The middle member of a three-member drawer slide runs on the fixed rail and carries the drawer rail. Datum: x inward from the closet panel, y back from this member's front end, z up from the fixed rail's underside.
- Below the roof: 6 mm rollers touch it at z 23.27, x 30.4 to 38.4.
- Other rollers push up from below the fixed flange and need a track at z 9.27, x 30.4 to 38.4. Upright rollers need faces at x 28.72 and 45.28.
- Above: 6 mm rollers, 12 mm long, centred on x 37. 4 mm balls hold the drawer rail down and guide it sideways. Both are set to suit this member.
- Lower cage stops: y 48 and 235. Upper cage stops: y 5 and 236. Opening pull: 100 N.
- Load, drawer open: 200 N, 21 mm in front of y 0. The first lower roller is at y 138.
- A striker passes out to x 26 at z 5 to 6.2. The closer's plate fills z 4.4 out to x 35.
- 20,000 a year.

Over the first lower roller the rail bends under 200 × 159 = 32,000 N·mm, so it needs depth in little room. I bend it from 1.52 mm galvanised S355 strip into a section that wraps round the fixed flange. One wall ends in a lip for the hold-down rollers. The other ends in a foot turned out 3 mm, which stiffens its free edge. I estimate 250 MPa at full load, still to be tested.

The roof is 24 mm wide over its rounded shoulders, and the walls below are narrower. The 45° undersides of the shoulders are the ball tracks, so the balls hold the drawer rail both down and sideways without a separate track.

The rail is 240 mm long. Four tabs lanced from the roof are the stops, two up for the upper cage and two down for the lower one. The two that take the opening pull are 8 mm wide, and the closing ones 4 mm. They are bent once the cages are in place.

The part in FreeCAD (millimetres):

```python
"""Left middle rail."""

from math import cos, radians, sin, tan
import FreeCAD as App
import Part
from FreeCAD import Vector

RUN = 83  # from stop to stop, of each cage and of the rail on it; the stroke takes 78.5, the rest is for cage creep
TRAY_Z = 19
RECESS = 13
FLOOR_Z = TRAY_Z + RECESS
ROLLER_D = 6
SIDE_ROLLER_D = 3
GUIDE_D = 11.5
PLAY, SIDE_PLAY = 0.1, 0.16  # up and down in each stage; from side to side in the lower one
CAB_T, MID_T = 1.9, 1.52
DRAWER_T = 1.21
AXIS_X = 37
MID_TOP = FLOOR_Z - DRAWER_T - ROLLER_D
FLANGE_TOP = MID_TOP - MID_T - ROLLER_D
MID_LIP_TOP = FLANGE_TOP - CAB_T - ROLLER_D - PLAY
MID_INSIDE = GUIDE_D + CAB_T + SIDE_ROLLER_D + SIDE_PLAY
MID_REAR, FOOT_Z, FOOT_OUT = 111, 4.5, 3
MID_W = 24
MID_L, MID_LIP_X = 240, 39.3  # its closing stop keeps it 5 clear of the tray's front wall
MID_Y = MID_REAR - MID_L
PILOT_D, PILOT_X, PILOT_Y = 3, 38, MID_L - 17
SHOULDER = MID_W / 2 - 2 * MID_T + 1.5 * MID_T * tan(radians(67.5))  # where top and ball track would meet
LOWER_L = 104
LOWER_Y = 2
UPPER_Y = MID_Y + 5
UPPER_REAR = MID_REAR - 4 - RUN
TAB_W = 4
TAB_L = 6.5
WIDE_TAB = 8
LOWER_TAB_X, UPPER_TAB_X = 40.5, 31.5
FRONT_TAB_X = 33.5
LEG = (MID_INSIDE + MID_T) / 2
NECK_Z = MID_TOP - MID_T / 2 - (SHOULDER - LEG)
MID_SECTION = [
    (MID_LIP_X, MID_LIP_TOP - MID_T / 2), (AXIS_X - LEG, MID_LIP_TOP - MID_T / 2), (AXIS_X - LEG, NECK_Z),
    (AXIS_X - SHOULDER, MID_TOP - MID_T / 2), (AXIS_X + SHOULDER, MID_TOP - MID_T / 2),
    (AXIS_X + LEG, NECK_Z), (AXIS_X + LEG, FOOT_Z + FOOT_OUT), (AXIS_X + LEG + FOOT_OUT, FOOT_Z)]
UP, DOWN, AHEAD, BACKWARD = Vector(0, 0, 1), Vector(0, 0, -1), Vector(0, -1, 0), Vector(0, 1, 0)


def strip(points, normal, t):
    """The section of a strip that is bent along a centre line."""
    ways = [(b - a).normalize() for a, b in zip(points, points[1:])]
    sides = [way.cross(normal) * (t / 2) for way in ways]
    bends = []  # start, middle and end of each bend, with the offsets to the strip's face there
    for i, point in enumerate(points[1:-1]):
        half = ways[i].getAngle(ways[i + 1]) / 2
        setback = 1.5 * t * tan(half)
        inward = (ways[i + 1] - ways[i]).normalize()
        middle = point + inward * (1.5 * t * (1 / cos(half) - 1))
        middle_side = (sides[i] + sides[i + 1]).normalize() * (t / 2)
        bends.append((point - ways[i] * setback, middle, point + ways[i + 1] * setback,
                      sides[i], middle_side, sides[i + 1]))

    edges = []
    for s in (1, -1):
        last = points[0] + sides[0] * s
        for start, middle, end, side, middle_side, next_side in bends:
            a, b = start + side * s, end + next_side * s
            edges.append(Part.LineSegment(last, a).toShape())
            edges.append(Part.Arc(a, middle + middle_side * s, b).toShape())
            last = b
        edges.append(Part.LineSegment(last, points[-1] + sides[-1] * s).toShape())
    for point, side in ((points[0], sides[0]), (points[-1], sides[-1])):
        edges.append(Part.LineSegment(point - side, point + side).toShape())
    return Part.Face(Part.Wire(Part.sortEdges(edges)[0]))


def lance(body, root, along, rising, t, width=TAB_W, length=TAB_L, angle=90):
    """Cuts a tab free and turns it up. The root lies on the face that it rises from."""
    across = along.cross(rising)
    origin = root - across * (width / 2)
    turn = radians(angle)
    corner = 1.5 * t * tan(turn / 2)
    leg = corner + length - 1.5 * t * turn

    def bar(centre_line):
        points = [origin + along * x + rising * y for x, y in centre_line]
        return strip(points, across, t).extrude(across * width)

    window = bar([(0, -t / 2), (length, -t / 2)])
    tab = bar([(-t, -t / 2), (corner, -t / 2), (corner + leg * cos(turn), leg * sin(turn) - t / 2)])
    return body.cut(window).fuse(tab).removeSplitter()


lower, underside = LOWER_Y - MID_Y, MID_TOP - MID_T
front = UPPER_Y - MID_Y + MID_T  # roots of the tabs at the rail's ends
rear, closing = lower + LOWER_L - MID_T, UPPER_REAR + RUN - MID_Y - MID_T

part = strip([Vector(x, 0, z) for x, z in MID_SECTION], AHEAD, MID_T).extrude(BACKWARD * MID_L)
pilot = Part.makeCylinder(PILOT_D / 2, MID_T, Vector(PILOT_X, PILOT_Y, underside))
part = part.cut(pilot)
part = lance(part, Vector(LOWER_TAB_X, lower - RUN + MID_T, underside), AHEAD, DOWN, MID_T)
part = lance(part, Vector(LOWER_TAB_X, rear, underside), BACKWARD, DOWN, MID_T, WIDE_TAB, MID_L - rear)
part = lance(part, Vector(FRONT_TAB_X, front, MID_TOP), AHEAD, UP, MID_T, WIDE_TAB, front)
part = lance(part, Vector(UPPER_TAB_X, closing, MID_TOP), BACKWARD, UP, MID_T, length=MID_L - closing)

result = part
Part.show(result)
```
